- The hollow motor shaft of a robot's small joints, three in an arm, 900 a year.
- Datum: front end z = 0. These sit on it in turn:
  - gear input, z = 0 to 8.5, flatted bore 19.02 mm
  - seal for a 20 mm shaft, 10 to 14
  - ball bearing 20 × 32 × 7, 15 to 22
  - magnet ring, 23.1 mm bore, 23 to 37, bonded on from the front
  - the same bearing again, 41.7 to 48.7
  - brake disc, 51.5 to 62.5, flatted bore 19.04 mm, free to slide
  - encoder ring, 63.5 to 66, flatted bore 19.04 mm
- The flats lie 8.9 mm from the axis.
- A 15 mm tube stands inside and must not touch.
- Peak torque 0.73 N m at up to 3,000 rpm.

The order of the parts sets the shape: each must slide over what comes before its own seat. So the diameters rise from both ends to the middle, 19, 20.01 and 23 mm, and one collar of 25 mm at z = 37 stops the magnet ring. The steps to 23 mm stop the two bearings.

The bearing seats are 0.01 mm over size for a light press. The front one runs on forward under the seal's lip. The ends are 1 mm smaller, so bearings pass them without scraping.

Gear input, brake and encoder are driven by a flat 0.6 mm deep, on the same side at both ends. A keyway would cut right through: with a 16 mm bore the end walls are only 1.5 mm, and the flat leaves 0.9 mm. That is enough for 0.73 N m. The bore clears the tube by 0.5 mm all round.

I turn it from C45, harden and temper it to 45–50 HRC, and grind the 19 and 20.01 mm diameters to size, with a plunge cut under the seal. Then I mill the two flats with carbide and blacken it against rust. The seal's lip rubs at 3.1 m/s: it would wear a groove in soft steel, and the fine thread that turning leaves would pump grease past it.

The part in CadQuery (millimetres):

```python
"""Rotor shaft 17. Its front end, the brief's z = 0, lies at z = 16.5 here."""

import cadquery as cq

PRESS = 0.01  # on the shaft of a bearing seat
BEARING_WIDTH = 7  # 6804
SEAL_WIDTH = 4
LIP_WIDTH = 1
PRELOAD_GAP = 0.8  # for the wave spring
MAGNET_COLLAR = 2
SHAFT_STEP = 1  # the ends of a rotor shaft under its bearing seats, on the diameter
SHAFT_FLAT = 0.6
CODE_RING = dict(height=5.5, hub=2.5, gap=1.5)  # gap: from the rings to the reader's board
WINDING = 3  # the end turns of a stator
EDGE = 0.3  # chamfers

shaft_d, shaft_bore = 20, 16
ear, pillar = 2, 18
hub_t, bearing_t, spline_t = 3.5, 12, 11
stator_z, stator_len, carrier_end = 36.5, 20, 67

spline_z = hub_t + bearing_t
plate_z = spline_z + spline_t
front_bearing_z = plate_z + SEAL_WIDTH + LIP_WIDTH
rear_bearing_z = carrier_end - LIP_WIDTH - PRELOAD_GAP - BEARING_WIDTH
generator_z = spline_z + 1
reader_z = carrier_end + ear + pillar
ring_z = reader_z - CODE_RING["gap"] - CODE_RING["height"]

# From and to, for the wave generator and for brake and encoder.
shaft_flats = (generator_z, plate_z - 1.5), (carrier_end + 1, ring_z + CODE_RING["hub"])
(start, front), (back, end) = shaft_flats
stop = stator_z + stator_len - WINDING
shoulder = front_bearing_z + BEARING_WIDTH

# Radii
bore = shaft_bore / 2
tip = (shaft_d - SHAFT_STEP) / 2
seat = (shaft_d + PRESS) / 2
middle = (shaft_d + 3) / 2  # magnet seat
collar = middle + MAGNET_COLLAR / 2

shaft = (
    cq.Workplane("XZ")
    .polyline([
        (bore, start),
        (tip - EDGE, start), (tip, start + EDGE),
        (tip, front), (seat, front + 1),
        (seat, shoulder),
        (middle - EDGE, shoulder), (middle, shoulder + EDGE),
        (middle, stop), (collar, stop),
        (collar, stop + MAGNET_COLLAR), (middle, stop + MAGNET_COLLAR),
        (middle, rear_bearing_z - EDGE), (middle - EDGE, rear_bearing_z),
        (seat, rear_bearing_z),
        (seat, back - 1), (tip, back),
        (tip, end - EDGE), (tip - EDGE, end),
        (bore, end),
    ])
    .close()
    .revolve(360, (0, 0, 0), (0, 1, 0))
)

for z0, z1 in shaft_flats:
    flat = (
        cq.Workplane("XY")
        .box(tip, 4 * tip, z1 - z0, centered=(False, True, False))
        .translate((tip - SHAFT_FLAT, 0, z0))
    )
    shaft = shaft.cut(flat)

result = shaft
```
